After a change of contact tip, the technician drives the robot's welding wire to a fixed point and checks that it still meets it. Design that point.

It stands upright on the end of a steel arm, 12 mm wide and 30 mm long. The arm's top face is the datum, and it has a reamed 8 mm hole right through its 14 mm thickness. The wire is 1 mm thick and sticks out about 17 mm from a gas nozzle about 16 mm across, which comes down at 45°. The point should be 35 to 45 mm above the arm, so that eye and nozzle have room.

It may be knocked sideways with 50 N at its tip, and must not shift. Spatter and damp are normal. 60 a year.

The pin is turned from C45 in two collet set-ups and zinc plated. Its shank is 8.03 mm in an 8 mm hole, so it presses in and cannot creep. At 13 mm long it stays 1 mm short of the arm's underside, and the 10 mm shoulder settles the height. That shoulder leaves 1 mm of the arm on each side.

The tip is 39 mm up. The body is 10 mm thick for the first 22 mm, then narrows to a slim neck and a short cone, so the technician sees the wire against a small target. The end is a 2 mm flat: twice the wire's width, and less easily bent than a needle point.

A 50 N knock at the tip gives 39 MPa in the shank and about 35 MPa where the neck begins. C45 takes both without bending.

CAD program (CadQuery, mm):

```python
"""Setting pin. The point on which the wire tip is taught."""

import cadquery as cq

# (diameter, z), with a 0.4 chamfer at the foot
profile = [
    (0, -13), (8.03 - 2 * 0.4, -13), (8.03, -13 + 0.4), (8.03, 0), (10, 0),
    (10, 22), (6, 24), (5, 34), (2, 39), (0, 39),
]

result = (
    cq.Workplane("XZ")
    .polyline([(d / 2, z) for d, z in profile])
    .close()
    .revolve(360, (0, 0), (0, 1))
)
```
